The last joint of a robot's wrist has its motor behind and its reducer in front of one part, which closes the front of the wrist's tilting body. Motor and reducer are put together on the bench and go in as a unit.

Datum: the body's front face, on the tool axis.
- Body: face 88 high, 70 wide; 62 mm bore; M4 threads at ±37 up, ±28 across.
- Motor face 3 mm behind the datum: 30 mm pilot, 3 long; four M4 screws on a 46 mm circle.
- Reducer face 16 mm ahead: 62 mm outside, twelve M3 screws on a 55 mm circle. Its 20 mm input passes through and needs a 20 × 35 × 7 lip seal to keep grease from the motor.
- Fork cheeks stand 73 mm apart, up to 6 mm ahead of the datum.
- The tool flange has a zero mark, on top when the joint stands at zero; this part needs one to match.
- 6 kg hang 156 mm ahead; 23 N m of twist.
- 300 a year.

Motor and reducer must share one axis, so their seats belong in one solid piece. It is milled from a block of 6061-T6, the motor's side first and the reducer's second.

The base is a plate of 88 × 70 × 8 mm, the size of the body's face, and clears the cheeks by 1.5 mm a side. Its M4 heads are sunk flush. Even at three times the resting load, 28 N m over the shorter spacing of 56 mm, each screw gets only about 250 N.

Behind the plate a 3 mm spigot centres it in the body and holds the motor's pilot bore. In front, a 68 mm boss reaches 18 mm and takes the reducer in a seat 2 mm deep.

The seal sits in a pocket under the reducer. Between that pocket and the motor's bore, 7.7 mm of metal remains round a 24 mm way for the input. The motor's and the reducer's threads are blind, on different circles, so no screw hole leads grease through.

CAD program (CadQuery, mm):

```python
"""Nose plate.

The origin is the brief's datum; z points ahead and x down.
NOSE_END and R6_X are given from the wrist centre, 44 mm behind the datum.
"""

import math
import cadquery as cq

STOCK = 3  # a seat's cut runs out twice this above its face, unless told
LEAD_IN = 0.5  # chamfer of seats and spigots
PLAY = 0.04  # comes off the diameter of a spigot
MARK_W, MARK_IN, MARK_L = 4, 2, 5
PITCH = {3: 0.5, 4: 0.7, 5: 0.8, 6: 1, 8: 1.25, 10: 1.5, 12: 1.75}
TAP_DRILL = {3: 2.5, 4: 3.3, 5: 4.2, 6: 5, 8: 6.8, 10: 8.5, 12: 10.2}
CLEARANCE = {3: 3.4, 4: 4.5, 5: 5.5, 6: 6.6, 8: 9, 10: 11, 12: 14}
SPOT = {3: 6.5, 4: 8.5, 5: 10.5, 6: 11.5, 8: 14.5, 10: 18, 12: 20}  # counterbores and spot faces
TILT_W = 70
TILT_FRONT = 44
TILT_FACE_H = 88
NOSE_T, NOSE_D, NOSE_END = 8, 68, 62


def polar(r, angle):
    return r * math.cos(math.radians(angle)), r * math.sin(math.radians(angle))


def circle_of(pcd, count, first=0):
    return [polar(pcd / 2, first + k * 360 / count) for k in range(count)]


def corners(u, v):
    return [(u, v), (-u, v), (-u, -v), (u, -v)]


def rod(d, z0, z1, points=((0, 0),)):
    return cq.Workplane("XY", origin=(0, 0, z0)).pushPoints(points).circle(d / 2).extrude(z1 - z0)


def turned(profile):
    """An outline of (diameter, height), revolved about z."""
    return (
        cq.Workplane("XZ")
        .polyline([(d / 2, z) for d, z in profile])
        .close()
        .revolve(360, (0, 0), (0, 1))
    )


def seat(d, depth, above=2 * STOCK):
    """A bore down from z = 0, with its lead-in."""
    return turned([(0, above), (d + 2 * LEAD_IN, above), (d + 2 * LEAD_IN, 0), (d, -LEAD_IN), (d, -depth), (0, -depth)])


def tapped(d, reach, points):
    """Tapped holes down from z = 0, for screws that reach so far into them."""
    thread = reach + 2 * PITCH[d]
    drilled = thread + 2 * PITCH[d]
    return rod(d, -thread, 0.5, points).union(rod(TAP_DRILL[d], -drilled, 0, points))


MOTOR_FLANGE, MOTOR_PILOT, MOTOR_PCD = 5, 30, 46
R6_X = 60
R6_D = 62
R6_T = 24
R6_PILOT = 20
NOSE_SPIGOT, NOSE_SPIGOT_L, NOSE_SEAL = 62, 3, (20, 35, 7)
SEAL_DEPTH = 7.3
PILOT_DEPTH = 4
NOSE_WAY, NOSE_CORNER = R6_PILOT + 4, 3

NOSE_TOP = NOSE_END - TILT_FRONT
R6_FACE = R6_X - TILT_FRONT
NOSE_SCREW, NOSE_GRIP = 4, 4
NOSE_SCREWS = corners(37, 28)
M6_SCREWS = circle_of(MOTOR_PCD, 4, 45)
R6_SCREWS = circle_of(55, 12)

# plate, nose and spigot
body = (
    cq.Workplane("XY")
    .box(TILT_FACE_H, TILT_W, NOSE_T, centered=(True, True, False))
    .edges("|Z")
    .fillet(NOSE_CORNER)
    .union(rod(NOSE_D, NOSE_T, NOSE_TOP))
    .union(rod(NOSE_SPIGOT - PLAY, -NOSE_SPIGOT_L, 0))
)

# seats and the way through
body = (
    body.cut(seat(R6_D, NOSE_END - R6_X, 1).translate((0, 0, NOSE_TOP)))
    .cut(
        seat(MOTOR_PILOT, PILOT_DEPTH, 1)
        .rotate((0, 0, 0), (1, 0, 0), 180)
        .translate((0, 0, -NOSE_SPIGOT_L))
    )
    .cut(rod(NOSE_WAY, -NOSE_SPIGOT_L, NOSE_TOP))
)

# clearance holes and spot faces of the plate's screws
body = body.cut(rod(CLEARANCE[NOSE_SCREW], -0.5, NOSE_GRIP + 0.5, NOSE_SCREWS)).cut(
    rod(SPOT[NOSE_SCREW], NOSE_GRIP, NOSE_GRIP + NOSE_T, NOSE_SCREWS)
)

body = body.cut(seat(NOSE_SEAL[1], SEAL_DEPTH, 1).translate((0, 0, R6_FACE)))

# zero mark, a notch in the rim
body = body.cut(
    cq.Workplane("XY", origin=(-NOSE_D / 2 - 2 * MARK_IN, 0, NOSE_TOP - MARK_L))
    .slot2D(6 * MARK_IN, MARK_W)
    .extrude(MARK_L + 1)
)

# tapped holes for the motor, from behind, and for the gear, from ahead
body = body.cut(
    tapped(4, 12 - MOTOR_FLANGE, M6_SCREWS)
    .rotate((0, 0, 0), (1, 0, 0), 180)
    .translate((0, 0, -NOSE_SPIGOT_L))
).cut(tapped(3, 30 - (R6_T - 2), R6_SCREWS).translate((0, 0, R6_FACE)))

result = body
```
